A robot's upper arm straddles its shoulder with two legs, and this driven one takes up to 74 N m of twist from a gear and 830 N along its length from a bearing. From the shoulder's centre, outward along the gear's axis, the gear has a square pocket 34 mm across flats with 6.5 mm corners between 35 and 40 mm, its mouth chamfered by 0.5 mm, and the bearing (20 x 32 x 7 mm) must end at 48 mm, where a nut on the shoulder's pin holds its inner ring. The arm's frame offers a face 18 mm out, from 70 to 104 mm up, with M5 threads 9 mm either side of the middle at 83 and 97 mm and 4 mm dowels 17.5 mm either side at 90 mm, while the column sweeps a ball of 66 mm radius, cut off flat 36 mm out, underneath (with the shoulder tilted far about both its axes it would reach further out, and there the controller keeps it off the arm's cover), a cover is screwed to both edges of the leg at 40 mm, and we build twelve a year.

The leg must go up beside the ball that the column sweeps and then lean in over it to reach the frame. I mill it from solid 7075, since a bolted corner would sit just where the load turns.

The upright part is 6 mm thick and 44 mm wide. Above the ball, the leg's inside stays 68 mm from the shoulder's centre, which leaves 2 mm. The tab on the frame is 6.5 mm thick. The load of 830 N acts about 23 mm outside it, so it bends the tab with 19 N m, or about 83 MPa across the lower pair of screw holes.

A square, 4.8 mm long, stands on the inside and drives in the gear's pocket. The chamfer at the pocket's mouth leaves 4.3 mm of it to bear, so at 74 N m the pressure near the ends of its flats is about 117 MPa. The bearing's seat opens outward, so that the pin's nut keeps the leg in place through the bearing. M3 threads in both edges take the cover.

CAD program (FreeCAD, mm):

```python
"""Fork arm front."""

import math
import FreeCAD as App
import Part
from FreeCAD import Vector

LEAD_IN = 0.5
SLIP = 0.04  # a pilot or a bonded seat is so much under its hole
DOWEL = 4
TIGHT = 0.015
PITCH = {2: 0.4, 2.5: 0.45, 3: 0.5, 4: 0.7, 5: 0.8, 6: 1, 8: 1.25}
CLEAR = {2: 2.4, 2.5: 2.9, 3: 3.4, 4: 4.5, 5: 5.5, 6: 6.6, 8: 9}
BEARINGS = {  # bore, outside, width, grams
    "MR105": (5, 10, 4, 1.2), "685": (5, 11, 5, 1.9), "618-8": (8, 16, 4, 3), "6700": (10, 15, 4, 1.9), "6801": (12, 21, 5, 6), "63801": (12, 21, 7, 8.5), "6702": (15, 21, 4, 3.6), "6802": (15, 24, 5, 7),
    "6704": (20, 27, 4, 6), "6804": (20, 32, 7, 18), "F6804": (20, 32, 7, 20), "NKI 20": (20, 32, 16, 49), "6710": (50, 62, 6, 34), "CRB 25": (25, 41, 8, 50), "CRB 60": (60, 90, 13, 300),
}
SEATS = {kind: outside - TIGHT for kind, (_, outside, *_) in BEARINGS.items()}
OUTPUT_FLOOR = 35
OUTPUT_END = 40
OUTPUT_SQUARE = (34, 6.5)
FORK_IN, FORK_OUT, FORK_HALF, FORK_BORE, ROOT_HALF, TAB_T = 42, 48, 22, 28, 18, 6.5
ROOT_TOP = 104
FORK_KNEE = 55.5
FORK_NECK = 77
FORK_SCREWS, FORK_DOWELS = [(y, z) for y in (-9, 9) for z in (83, 97)], [(-17.5, 90), (17.5, 90)]
HOOD_SCREW = (45, 40)
HOOD_R = 67.5
INWARD = Vector(-1, 0, 0)


def drilled(d, depth, at, into):
    return Part.makeCylinder(d / 2, depth, at, into)


def tapped(size, depth, at, into):
    """A blind tapped hole with its pilot drilled three pitches deeper."""
    return [drilled(size, depth, at, into), drilled(size - PITCH[size], depth + 3 * PITCH[size], at, into)]


def lead_in(d, at, into):
    return Part.makeCone(d / 2 + LEAD_IN, d / 2 - LEAD_IN, 2 * LEAD_IN, at, into)


def bored(d, depth, at, into):
    """A seat with its lead-in."""
    return [drilled(d, depth, at, into), lead_in(d, at, into)]


def output_drive():
    """The square that drives in an output gear's pocket."""
    flats, corner = OUTPUT_SQUARE[0] - SLIP, OUTPUT_SQUARE[1]
    floor = OUTPUT_FLOOR + 0.2
    square = Part.makeBox(OUTPUT_END - floor, flats, flats, Vector(floor, -flats / 2, -flats / 2))
    return square.makeFillet(corner, [e for e in square.Edges if e.BoundBox.XLength > 1])


FORK_BEARING = FORK_OUT - BEARINGS["6804"][2]


def fork_arm():
    """A leg that rises from the gear's axis and bends over the ball that the column sweeps, to the arm's frame."""
    clear, tab = HOOD_R + 0.5, ROOT_HALF + TAB_T
    over = lambda x: math.sqrt(clear ** 2 - x ** 2)
    side = [(FORK_IN, 0), (FORK_OUT, 0), (FORK_OUT, FORK_KNEE), (tab, FORK_NECK), (tab, ROOT_TOP), (ROOT_HALF, ROOT_TOP), (ROOT_HALF, over(ROOT_HALF) + 1.5), (FORK_IN, over(FORK_IN) + 1.5)]
    outline = Part.makePolygon([Vector(x, -FORK_HALF, z) for x, z in side + side[:1]])
    leg = Part.Face(outline).extrude(Vector(0, 2 * FORK_HALF, 0))
    bends = []
    for e in leg.Edges:
        c = e.CenterOfMass
        if abs(c.y) < 0.01 and (abs(c.z - FORK_NECK) < 0.01 or (abs(c.x - FORK_IN) < 0.01 and c.z > 1)):
            bends.append(e)
    leg = leg.makeFillet(5.5, bends)

    # the round end, out to the gear's face
    end = Part.makeCylinder(FORK_HALF, FORK_OUT - OUTPUT_END, Vector(OUTPUT_END, 0, 0), Vector(1, 0, 0))
    arm = leg.fuse(end).removeSplitter()

    holes = [drilled(CLEAR[5], TAB_T, Vector(tab, y, z), INWARD) for y, z in FORK_SCREWS]
    holes += [drilled(DOWEL, TAB_T, Vector(tab, y, z), INWARD) for y, z in FORK_DOWELS]
    for side in (1, -1):
        holes += tapped(3, 7, Vector(HOOD_SCREW[0], side * FORK_HALF, HOOD_SCREW[1]), Vector(0, -side, 0))
    return arm.cut(holes)


def fork_seat():
    """Open outward: the pin's nut holds the leg in, through the bearing."""
    at = Vector(FORK_OUT, 0, 0)
    return bored(SEATS["6804"], FORK_OUT - FORK_BEARING, at, INWARD) + [drilled(FORK_BORE, FORK_OUT, at, INWARD)]


arm = fork_arm().fuse(output_drive()).removeSplitter()
for tool in fork_seat():
    arm = arm.cut(tool)

result = arm.removeSplitter()
Part.show(result)
```
